- Seals a service cover on the back wall of an acid bench's sump. The sump is under slight suction, and water and dilute hydrofluoric acid splash inside.
- Datum: centre of the wall's opening, which is 380 mm wide and 220 mm high.
- Wall: flat PP sheet, 12 mm thick, with M6 threads.
- Cover: clear PVC, 440 × 280 × 6 mm, with 15 mm corner radii. It should stay flat and is taken off for service.
- Ten PVDF screws M6 × 20 pass through cover and seal: at x ±205 and ±68.3 on the lines y ±125, and at x ±205, y 0.
- Plastic screws in plastic threads allow only a light clamping force.
- 80 a year.

Plastic screws can't press a hard gasket tight between two plastic sheets, so the seal must be soft. I chose closed-cell EPDM sponge, 5 mm thick: it yields at low pressure and soaks up no liquid.

The ring has the cover's outline and the wall's opening, which makes it 30 mm wide with an area of 39,100 mm² after its holes are taken off. Squeezed by 1.5 mm, the sponge should press back with about 0.035 MPa. That is 0.035 × 39,100 / 10 = 137 N a screw, or 7 MPa in an M6 thread. At 3.5 mm squeezed thickness, 10.5 mm of each screw is left for the wall's thread.

The holes are 6.6 mm and lie in the middle of the ring, so an unbroken band of 11.7 mm seals inside them.

A laser cuts outline, opening and holes from flat sheet. At 80 a year, a cutting die isn't worth making.

The model, in CadQuery:

```python
"""Side hatch gasket."""

import cadquery as cq

CORNER = 4
SIDE_HATCH = (380, 220, 4)
HATCH_LAP = 30
GASKET_T = 5


def hatch_screws(wide, high, count):
    right, top = (wide + HATCH_LAP) / 2, (high + HATCH_LAP) / 2
    left, low = -right, -top
    return [(left + (right - left) * k / (count - 1), z) for z in (low, top) for k in range(count)] + [(left, 0), (right, 0)]


hatch = SIDE_HATCH
thickness = GASKET_T

wide, high, _ = hatch
opening = (
    cq.Workplane("XY")
    .rect(wide, high)
    .extrude(thickness)
    .edges("|Z")
    .fillet(CORNER)
)

result = (
    cq.Workplane("XY")
    .rect(wide + 2 * HATCH_LAP, high + 2 * HATCH_LAP)
    .extrude(thickness)
    .edges("|Z")
    .fillet(HATCH_LAP / 2)
    .faces(">Z")
    .workplane(origin=(0, 0, 0))
    .pushPoints(hatch_screws(*hatch))
    .hole(6.6)
    .cut(opening)
)
```
